- Slide plate that carries a detector head's yoke along an arm; stroke 260 inward.
- Datum: x from the arm's right face, y (rear positive) and z from its axis; head fully out.
- Four size 25 guide blocks: tops at y -25, centres x -262 and -58, z 335 and 478, M6 on 35 x 35.
- Buffers touch at z 522 and, fully in, at z 30.
- Nut bracket in front: M8 at x -243 and -171, z 370 and 408.
- Fixed steel stop: x -205 to -165, from z 462 outward. It must act once the buffer has given 3.
- Yoke: inner face x -400, mortise floor x -414, centred on y -35, z 488. Three M10 screws come through the floor at z 464, 488 and 512.
- A second limb to the yoke is seated on the plate's front, x -362 to -302, z 440 to 530. From there it reaches on to the yoke's inner face; M10 at x -348 and -316, z 458 and 512.
- The head twists the yoke joint with 920 N m.
- 40 a year.

The twist at the yoke is the hard part, so it goes through shape and not through screw friction. The plate runs out to the left as a tongue that ends in a tenon, 19 x 70. On its flanks the pressure is 6 x 920,000 / (13.5 x 58²) = 120 MPa, which S355 bears well. Three M10 threads in the end draw it onto the mortise floor.

The plate is laser-cut, then milled to 20 mm on both faces, because the guide blocks need one flat plane. The tongue's end is milled too. Counterbores sink the M6 heads.

A ridge, 8 wide and 2.5 high, is left standing on the front at x -302. The second limb butts against it, so its end meets the yoke's inner face as the tenon meets the mortise floor, 14 mm deeper.

A notch 50 wide lets the stop pass. Its floor lies at z 459, 3 mm short of the stop, so the buffer works first.

The part in CadQuery (millimetres):

```python
"""Upper sled."""

import math
import cadquery as cq


def grid(xs, zs):
    return [(x, z) for x in xs for z in zs]


def both(size, middle=0):
    return middle - size, middle + size


PITCH = {3: 0.5, 4: 0.7, 5: 0.8, 6: 1, 8: 1.25, 10: 1.5, 12: 1.75}
CLEARANCE = {3: 3.4, 4: 4.5, 5: 5.5, 6: 6.6, 8: 9, 10: 11, 12: 13.5}
COUNTERBORE = {4: 7.5, 5: 9.5, 6: 11, 8: 14.5, 10: 17.5, 12: 20}

GUIDE_TOP, GUIDE_HOLES = 40, 35
SEAT_DEPTH = 1
NUT_L, FLANGE_T = 51, 10
SAFETY_NUT_L = 25
WEAR_GAP = 1
BULKHEAD_T = 20
BUFFER_L = 20
BUFFER_GIVE = 3  # then a steel stop takes a radial drive
LEAD_IN = 0.5
PILOT_PLAY = 0.04
SPINE_Y0 = 14
SPINE_Z = 542
DRIVE_X = -160
RADIAL_X = 102
RADIAL_SCREW_X = -47
STROKE, SLED_T, RIDGE_W, RIDGE_H = 260, 20, 8, 2.5  # the prong, the second limb, lies against the ridge, which sets its end 14 short of the tenon's
SLED_Y1 = SPINE_Y0 + SEAT_DEPTH - GUIDE_TOP
SLED_Y0, SLED_Z0, SLED_Z1 = SLED_Y1 - SLED_T, BULKHEAD_T / 2 + BUFFER_L + STROKE, SPINE_Z - BUFFER_L
STOP_BLOCK_X, STOP_BLOCK_W, STOP_BLOCK_ZS = -25, 40, (462, 532)  # the outer stop stands on the spine, and meets the floor of a notch in the sled
SLED_GRIP = 13
SLED_BOLTS = [
    (x + dx, z + dz)
    for x, z in grid(both(RADIAL_X, DRIVE_X), (SLED_Z0 + 45, SLED_Z1 - 44))
    for dx, dz in grid(both(GUIDE_HOLES / 2), both(GUIDE_HOLES / 2))
]
RADIAL_NUT_Z = 355
BRACKET_L = NUT_L - FLANGE_T + SAFETY_NUT_L + 2 * WEAR_GAP
BRACKET_BOLTS = grid(both(36, DRIVE_X + RADIAL_SCREW_X), both(19, RADIAL_NUT_Z + BRACKET_L / 2))
PRONG_Z = 485
PRONG_H = 90
PRONG_X0 = -362
PRONG_X1 = -302
YOKE_X = -400
PRONG_PITCH = 27
PRONG_BOLTS = grid((PRONG_X0 + 14, PRONG_X1 - 14), both(PRONG_PITCH, PRONG_Z))
YOKE_GRIP = 25
TENON_Y, TENON_Z, TENON_T, TENON_H, TENON_R, TENON_PITCH, MORTISE_DEPTH, TENON_L = SLED_Y0 + SLED_T / 2, 488, 19, 70, 6, 24, 14, 15
TENON_SCREW, TENON_SCREW_L = 10, 40


def tap_drill(d):
    return round(d - PITCH[d] + 0.01, 1)


(low, high), (left, right) = both(PRONG_H / 2, PRONG_Z), both(RADIAL_X + 28, DRIVE_X)
tenon_end = YOKE_X - MORTISE_DEPTH
shoulder, notch, floor = tenon_end + TENON_L, both(STOP_BLOCK_W / 2 + 5, DRIVE_X + STOP_BLOCK_X), STOP_BLOCK_ZS[0] - BUFFER_GIVE
corners = [(left, SLED_Z0), (right, SLED_Z0), (right, SLED_Z1), (left, SLED_Z1), (left - 8, high), (shoulder, high), (shoulder, low), (PRONG_X0, low)]

# The plate, with its ridge left standing on the front
sled = cq.Workplane("XZ", origin=(0, SLED_Y1, 0)).polyline(corners).close().extrude(SLED_T + RIDGE_H)
for x0, x1 in ((YOKE_X, PRONG_X1), (PRONG_X1 + RIDGE_W, right)):
    sled = sled.cut(
        cq.Workplane("XY")
        .box(x1 - x0, RIDGE_H, high - SLED_Z0, centered=False)
        .translate((x0, SLED_Y0 - RIDGE_H, SLED_Z0))
    )

# The notch for the outer stop
sled = sled.cut(
    cq.Workplane("XY")
    .box(notch[1] - notch[0], SLED_T, SLED_Z1 - floor, centered=False)
    .edges("|Y and <Z")
    .fillet(4)
    .translate((notch[0], SLED_Y0, floor))
)

tenon = (
    cq.Workplane("YZ", origin=(tenon_end, TENON_Y, TENON_Z))
    .rect(TENON_T - PILOT_PLAY, TENON_H - PILOT_PLAY)
    .extrude(TENON_L)
    .edges("|X")
    .fillet(TENON_R)
    .faces("<X")
    .edges()
    .chamfer(LEAD_IN)
)
sled = sled.union(tenon)

# Counterbored holes for the guide blocks, and tapped holes for the bracket and the prong
front = cq.Workplane("XZ", origin=(0, SLED_Y0, 0))
sled = (
    sled.copyWorkplane(front)
    .pushPoints(SLED_BOLTS)
    .cboreHole(CLEARANCE[6], COUNTERBORE[6], SLED_T - SLED_GRIP)
)
sled = sled.copyWorkplane(front).pushPoints(BRACKET_BOLTS).hole(8)
sled = sled.copyWorkplane(front).pushPoints(PRONG_BOLTS).hole(10)

# Blind tapped holes in the tenon, with room for the tap's lead
lead = math.ceil(2 * PITCH[TENON_SCREW])
depth = TENON_SCREW_L - (YOKE_GRIP - MORTISE_DEPTH) + lead
end = cq.Workplane("YZ", origin=(tenon_end, TENON_Y, TENON_Z))
tenon_screws = [(0, k * TENON_PITCH) for k in (-1, 0, 1)]
sled = sled.copyWorkplane(end).pushPoints(tenon_screws).circle(TENON_SCREW / 2).cutBlind(depth)
sled = sled.copyWorkplane(end).pushPoints(tenon_screws).circle(tap_drill(TENON_SCREW) / 2).cutBlind(depth + lead)

result = sled
```
